A small toy rover rolls on six wheels over floors and tables, indoors. Each wheel needs a soft, quiet tread.

- Wheel drum: 16.2 mm across at the flange, tapering 0.6° a side, 13.8 mm long, of hard plastic.
- Flange at one end of the drum: 18.3 mm across. The other end is open.
- The axle runs 10 mm above the floor.
- Load: 12.5 N a wheel when a child leans on the toy.
- It must stay on and turn with the drum without adhesive, and go on by hand.
- Yearly need: 600,000.

The axle height fixes the outside at 20 mm, as moulded. Stretched over the drum it grows to about 20.3 mm, which lifts all six axles alike by just under 0.2 mm; the toy still stands level. The rest is a plain ring of TPE, injection moulded, which grips the floor and stretches over the drum by hand.

The bore is 15.8 mm, 0.4 mm under the drum, so it sits with 2.5 % stretch and needs no glue or key. It tapers 0.6°, like the drum, and grips along its whole length. The width is 14 mm as moulded, 0.2 mm more than the drum. The stretch narrows it by about 0.15 mm, so the tyre ends nearly flush with the drum's open end; the hard edge there lies 2 mm inside the tread, and touches nothing.

The wall is 2.2 mm thick in the middle. The tread is crowned by 0.4 mm and its shoulders are rounded. The widest line is thus at mid width, where a two-plate mould parts, and both halves draw freely.

The model, in CadQuery:

```python
"""Tyre, about the z axis. z = 0 is the outer face of the wheel's hub; the tyre begins against the drum's flange, at z = 13.2."""

from math import radians, tan
import cadquery as cq

draft = 0.6
gap = 0.2  # between the turning wheel and the leg that carries it
cap_t = 1.6
carrier_top = 11.4
rim_start = carrier_top + gap
drum_d = 16.2
tyre_d = 20
tyre_w = 14
tyre_start = rim_start + cap_t
tyre_stretch = 0.4  # the tyre's bore is 2.5% under the drum


def lean(depth):
    """How far a drafted wall leans over that depth."""
    return depth * tan(radians(draft))


bore, r, end = (drum_d - tyre_stretch) / 2, tyre_d / 2, tyre_start + tyre_w
section = (
    cq.Sketch()
    .segment((r - 0.4, end), (bore - lean(tyre_w), end))
    .segment((bore - lean(tyre_w), end), (bore, tyre_start))
    .segment((bore, tyre_start), (r - 0.4, tyre_start))
    .arc((r - 0.4, tyre_start), (r, tyre_start + tyre_w / 2), (r - 0.4, end))
    .assemble()
    .vertices(">X")
    .fillet(0.9)
)
tyre = (
    cq.Workplane(cq.Plane(origin=(0, 0, 0), xDir=(2, 1, 0), normal=(1, -2, 0)))
    .placeSketch(section)
    .revolve(360, (0, 0, 0), (0, 1, 0))
)

result = tyre
```
